For a wide stance, a rear foot has to stand 22 mm outward and 11 mm aft of its hip's upright hinge axis, and this limb connects its leaf spring to the hip lever. Measured outward from that axis and down from the lift axis, the lever's aft face runs from -4.8 to -0.7 mm and from 2.2 to 8.2 mm down, with two 0.8 mm pins at -2.75 mm, 3.5 and 6.9 mm down, and a plate at 1.25 mm hangs 8.2 mm down; the leaf, 0.25 mm thick, has its centreline in an upright plane 30 degrees aft of straight out, begins 4.5 mm short of the foot's centre at 11.7 mm down, rises toward the hip at 20 degrees, and needs 8 mm free and then 3 mm of grip. The foot brings 0.22 N up and 0.18 N fore or aft, and 20 limbs are needed a year.

The lever's face and the leaf's centreline lie in two upright planes 30 degrees apart. One piece of 1 mm card with a single crease joins them without a glued corner. It is laser-cut flat, creased to a 1.6 mm mean radius, and the crease is set with thin cyanoacrylate.

The root lies on the lever's face, on the same two pins. A strip 3 mm deep passes 0.6 mm under the plate and bends 4.55 mm out from the hinge axis. It keeps its depth for 1 mm past the crease line, so the bend crosses a parallel strip.

At the end, jaws with a slit 0.3 mm wide and 3 mm long hold the leaf at 20 degrees.

The fore and aft push bends the strip at the root: 0.18 x 22.7 / 0.5 = 8 MPa. The upward load adds 0.22 x 22.7 / 1.5 = 3 MPa, and through the foot's offset it twists the strip with 0.22 x 10 = 2.2 N·mm.

The part in FreeCAD (millimetres):

```python
"""Left rear leg.

x runs outward from the crease line, 4.55 mm out from the upright hinge axis; y runs up from the lift axis;
z runs toward the nose from the middle of the root's card, 1.05 mm aft of the hinge axis.
"""

import math
import FreeCAD as App
import Part
from FreeCAD import Vector

Y = Vector(0, 1, 0)
PLY = 0.5  # black card, one ply on each side of the film
FILM = 0.1  # polyester, right through each laminate
LAMINATE = 2 * PLY + FILM
REGISTER = 0.8  # two holes in every ply, and the same in its film, for those pins
CARD = 1.0  # members that carry no hinge
GAP = 0.7  # from a hinge's axis to the card; every hinge lies flat at mid-stroke
CARD_RADIUS = 1.6
OUTER_Y = 23
PLATE_DEPTH = 8.2
HINGE_HEIGHT = 6
LEVER_REGISTER = 3.4
PIVOT, RAIL, STUB = OUTER_Y, 15, GAP + LAMINATE / 2  # planes of the tripod's lift hinges and its drop links; from each to the nearer swing hinge
LIFT_RATIO = 2.6  # foot to drive frame, in both tripods
REAR_SPLAY = 30  # toward the tail
REACH, FOOT_DROP = 17.5, 11.8  # crease to foot, across the body; lift hinge to the foot's top
BLADE_TOP, BLADE_DEPTH = PLATE_DEPTH + 0.6, 3  # the blade passes under the hip plates
JAW, JAW_ROOT, JAW_TIP = 3, 2.2, 1  # the blade's end, slit for the shin
STRAIGHT = 1  # a blank keeps its width so far past a crease
END_LEAF = 0.25  # thickness; the shins are leaf springs
SHIN, SHIN_SLOPE = 8, 20
TOE_BACK = 4.5
GLUE_GAP = 0.05


def sin(degrees):
    return math.sin(math.radians(degrees))


def cos(degrees):
    return math.cos(math.radians(degrees))


def card(points):
    """A flat piece of card, its middle on the XY plane."""
    face = Part.Face(Part.makePolygon(points + [points[0]]))
    return face.extrude(Vector(0, 0, CARD)).translated(Vector(0, 0, -CARD / 2))


lift_lever = abs(PIVOT - RAIL)
swing_lever = lift_lever - 2 * STUB

HINGE_TOP, HINGE_MIDDLE = PLATE_DEPTH - HINGE_HEIGHT, PLATE_DEPTH - HINGE_HEIGHT / 2

SHIN_WAY, SHIN_UP = Vector(-cos(SHIN_SLOPE), sin(SHIN_SLOPE), 0), Vector(sin(SHIN_SLOPE), cos(SHIN_SLOPE), 0)

# From the swing hinge at the post to the blade's crease.
crease_out = LIFT_RATIO * lift_lever - REACH + STUB
foot_top = Vector(REACH / cos(REAR_SPLAY), -FOOT_DROP, 0)
ankle = foot_top + Vector(-TOE_BACK, END_LEAF / 2, 0)

# An upright card: its root lies on the hip lever, on the same pins; the crease splays it, and its jaws take the shin.
middle = -swing_lever / 2 - crease_out
heel, face = [middle + way * (swing_lever / 2 - GAP) for way in (-1, 1)]
mouth, throat = ankle + SHIN_WAY * SHIN, ankle + SHIN_WAY * (SHIN + JAW)
slit = SHIN_UP * ((END_LEAF + GLUE_GAP) / 2)
bottom = -BLADE_TOP - BLADE_DEPTH

half_arc = math.radians(REAR_SPLAY) * CARD_RADIUS / 2
start, end = -half_arc, half_arc

# The part before the fold stays where it lies in the flat.
root = card([
    Vector(face, -HINGE_TOP, 0),
    Vector(heel, -HINGE_TOP, 0),
    Vector(heel, -BLADE_TOP, 0),
    Vector(heel + BLADE_DEPTH, bottom, 0),
    Vector(start, bottom, 0),
    Vector(start, -BLADE_TOP, 0),
    Vector(face, -BLADE_TOP, 0),
])
for way in (-1, 1):
    y = -HINGE_MIDDLE + way * LEVER_REGISTER / 2
    root = root.cut(Part.makeCylinder(REGISTER / 2, CARD, Vector(middle, y, -CARD / 2)))

# The fold, toward -z
fold_centre = Vector(start, 0, -CARD_RADIUS)
section = Part.Face(Part.makePolygon([
    Vector(start, bottom, -CARD / 2),
    Vector(start, -BLADE_TOP, -CARD / 2),
    Vector(start, -BLADE_TOP, CARD / 2),
    Vector(start, bottom, CARD / 2),
    Vector(start, bottom, -CARD / 2),
]))
bend = section.revolve(fold_centre, Y, REAR_SPLAY)

# The splayed arm with its jaws, drawn in the flat
arm = card([
    Vector(end, bottom, 0),
    Vector(STRAIGHT, bottom, 0),
    mouth - SHIN_UP * JAW_TIP,
    mouth - slit,
    throat - slit,
    throat + slit,
    mouth + slit,
    mouth + SHIN_UP * JAW_TIP,
    throat + SHIN_UP * JAW_ROOT + SHIN_WAY * JAW_TIP,
    Vector(STRAIGHT, -BLADE_TOP, 0),
    Vector(end, -BLADE_TOP, 0),
])
place = App.Placement(fold_centre, App.Rotation(Y, REAR_SPLAY)) * App.Placement(Vector(-end, 0, CARD_RADIUS), App.Rotation())
arm = arm.transformed(place.toMatrix())

result = root.multiFuse([bend, arm]).removeSplitter()
Part.show(result)
```
